This part joins the rover's hopper deck to the chassis, one on each side. Datum is the top of the chassis rail, at the line where the deck's vertical side face would meet it; y runs outward, x along the rail.

The rail is 25.4 mm wide, with its outer edge at y 52.3, and has M6 holes at y 39.6, x ±100. The deck's side face stands at y 0, from 14.8 to 39.8 mm above the rail's top, with M6 holes 27.3 mm up at x 0 and ±150. Nothing may stand out past the rail's outer edge, because the wheels turn beyond it.

The deck carries a 40 kg load. When the hopper's actuators push at full force they pull up to 710 N upward on each side. It works outdoors and in dust. Two a year.

Two faces at right angles, a small gap apart, call for a simple angle. It is cut by laser from 3 mm 5052-H32 and bent once, so all five holes come from one flat blank and need no drilling.

The length is 400 mm, which leaves 50 mm beyond the outermost bolts. The foot is 52.3 mm wide and ends flush with the rail's outer edge. The upright leg is 47 mm high and covers the whole of the deck's side face.

The bend has a 9 mm inside radius, so its outside curve ends 12 mm above the rail. The deck's face starts at 14.8 mm and so bears on flat metal.

The upward pull bends the foot between the leg and its bolts: 710 N × 39.6 mm over a section 400 × 3 mm is about 47 MPa on average. It is higher close to the two bolts, but 5052-H32 yields near 190 MPa.

The part in CadQuery (millimetres):

```python
"""Deck angle. Its heel lies on the x axis, and its foot points to +y."""

import cadquery as cq

CLEAR = {3: 3.4, 4: 4.5, 5: 5.5, 6: 6.6, 8: 9}  # screw holes
THROUGH = 1000
TUBE = 25.4
FRAME_Y = 238
RAIL_TOP = 215
RAIL_Y = FRAME_Y - TUBE / 2
DECK_Y = 161
DECK_TOP = 255
DECK_Z = DECK_TOP - TUBE / 2
DECK_OUT = DECK_Y + TUBE / 2
ANGLE_L = 400
ANGLE_T = 3
ANGLE_R = 9
ANGLE_H = 47
STRIP_T = 12
ANGLE_FEET, ANGLE_BOLTS = (-100, 100), (-150, 0, 150)


def holes(d, points, plane="XY", depth=THROUGH):
    """Through holes square to a plane; depth reaches to both sides of it."""
    return cq.Workplane(plane).pushPoints(points).circle(d / 2).extrude(depth, both=True)


heel = DECK_OUT + STRIP_T
foot = FRAME_Y - heel
bend = ANGLE_R + ANGLE_T
angle = (
    cq.Workplane("YZ")
    .moveTo(0, ANGLE_H)
    .lineTo(0, bend)
    .tangentArcPoint((bend, 0), relative=False)
    .lineTo(foot, 0)
    .lineTo(foot, ANGLE_T)
    .lineTo(bend, ANGLE_T)
    .tangentArcPoint((ANGLE_T, bend), relative=False)
    .lineTo(ANGLE_T, ANGLE_H)
    .close()
    .extrude(ANGLE_L / 2, both=True)
    .cut(holes(CLEAR[6], [(x, RAIL_Y - heel) for x in ANGLE_FEET]))
    .cut(holes(CLEAR[6], [(x, DECK_Z - RAIL_TOP) for x in ANGLE_BOLTS], "XZ"))
)

result = angle
```
